Background: in a folded servo gear train, the second gear's pin stands on a fixed tower, but its wheel has to be driven well below the tower's top. Datum: the pin's axis at the tower's top, z up.

1. Tower: 5.25 mm diameter where the wheel surrounds it, from z = −3.5 to 0.
2. Driver: 9 teeth, module 0.3, 20°, shift +0.4, 6.75 mm away, full teeth at z −3.75 to −2.25. Reduction 4:1.
3. Above the driver, on the same axis, turns a gear 6.32 mm in diameter, from z = −2.25 up.
4. A wheel below ends at z = −3.75; another above starts at z = 1.7.
5. It carries a pinion standing on the tower: 9 teeth, module 0.3, 25°, shift +0.25, turned down to 3.0 mm at its lower end.
6. 88 mN m at stall, 1,080 rpm, greased; light, for flight.
7. 50,000 a year.

The teeth sit low and the pinion high, with a tower between, so the wheel becomes a bell. The gear 6.75 mm away has a radius of 3.16, which limits the bell's radius to 3.59. I make it 6.8 mm outside and 5.6 inside: 0.19 clear of that gear, about 0.17 clear of the tower, with a 0.6 wall.

The 36-tooth rim, 11.16 mm across, can't pass beside that gear at all. It therefore stays below it: 1 mm wide, ending 0.25 short. It carries 88 mN m / 5.4 mm = 16 N.

The bell's closed end is 1.4 mm thick. It is broached to a star that grips the pinion's turned-down teeth 0.02 mm tight.

7075-T6 keeps it light. It is turned in two set-ups, broached, hobbed with 0.07 backlash and hard anodised; the coat takes 0.025 of that.

The part in FreeCAD (millimetres):

```python
"""Second wheel. Its origin lies on the pin's axis in the underside of the toothed rim, 3.5 mm below the tower's top; z is up."""

import math
import FreeCAD as App
import Part
from FreeCAD import Vector


class Gear:
    def __init__(self, module, teeth, pressure_angle, shift, backlash):
        self.module = module
        self.teeth = teeth
        self.pressure_angle = pressure_angle
        self.shift = shift
        self.backlash = backlash


SECOND_WHEEL = Gear(0.3, 36, 20, -0.4, 0.07)
SECOND_PINION = Gear(0.3, 9, 25, 0.25, 0)


def tip_d(gear):
    return gear.module * (gear.teeth + 2 + 2 * gear.shift)


def root_d(gear):
    return gear.module * (gear.teeth - 2.5 + 2 * gear.shift)


PRESS_FIT = 0.02
LEAD_IN = 0.15
SECOND_FACE = 1
BELL_D, BELL_BORE, BELL_DEPTH, BELL_H = 6.8, 5.6, 3.5, 4.9  # the second wheel is a bell over the tower
FINE_STUB = 3


def polar(r, angle):
    return Vector(r * math.cos(angle), r * math.sin(angle), 0)


def tooth_outline(gear, cut_to=None, tight=0.0):
    """Involute teeth with one on +x; cut_to turns their tips down, and tight takes that much off all round."""
    pressure = math.radians(gear.pressure_angle)
    pitch_r = gear.module * gear.teeth / 2
    base, root, tip = pitch_r * math.cos(pressure), root_d(gear) / 2, (cut_to or tip_d(gear)) / 2 - tight
    foot = max(base, root + 0.3 * gear.module)
    thickness = gear.module * (math.pi / 2 + 2 * gear.shift * math.tan(pressure)) - gear.backlash - 2 * tight

    def half(r):
        roll = math.acos(min(base / r, 1))
        return thickness / (2 * pitch_r) + math.tan(pressure) - pressure - math.tan(roll) + roll

    step, middle = 2 * math.pi / gear.teeth, (foot + tip) / 2
    gap = step / 2 - half(foot)
    arcs = []
    for at in (k * step for k in range(gear.teeth)):
        floor = [polar(root, at + step / 2 + side * gap * 0.3) for side in (-1, 1)]
        knees = [polar(root + (foot - root) * 0.3, at + step / 2 + side * gap * 0.82) for side in (-1, 1)]
        arcs += [
            Part.Arc(*(polar(r, at - half(r)) for r in (foot, middle, tip))),
            Part.Arc(polar(tip, at - half(tip)), polar(tip, at), polar(tip, at + half(tip))),
            Part.Arc(*(polar(r, at + half(r)) for r in (tip, middle, foot))),
            Part.Arc(polar(foot, at + half(foot)), knees[0], floor[0]),
            Part.Arc(floor[0], polar(root, at + step / 2), floor[1]),
            Part.Arc(floor[1], knees[1], polar(foot, at + step - half(foot))),
        ]
    return Part.Face(Part.Wire([arc.toShape() for arc in arcs]))


def star_pilot(pinion):
    """The drill that goes before the broach of a wheel's star-shaped hole."""
    return math.ceil(root_d(pinion) * 10 + 1) / 10


def star_hole(pinion, stub, depth):
    """The hole that grips a pinion by its stub teeth."""
    star = tooth_outline(pinion, stub, PRESS_FIT / 2).extrude(Vector(0, 0, depth))
    return star.fuse(Part.makeCylinder(star_pilot(pinion) / 2, depth)).removeSplitter()


rim = tooth_outline(SECOND_WHEEL).extrude(Vector(0, 0, SECOND_FACE))
bell = Part.makeCylinder(BELL_D / 2, BELL_H)
bell = bell.makeChamfer(2 * LEAD_IN, [e for e in bell.Edges if e.CenterOfMass.z > BELL_H - 0.01])
bell = bell.fuse(rim).removeSplitter()
bell = bell.cut(Part.makeCylinder(BELL_BORE / 2, BELL_DEPTH))
bell = bell.cut(star_hole(SECOND_PINION, FINE_STUB, BELL_H))

result = bell
Part.show(result)
```
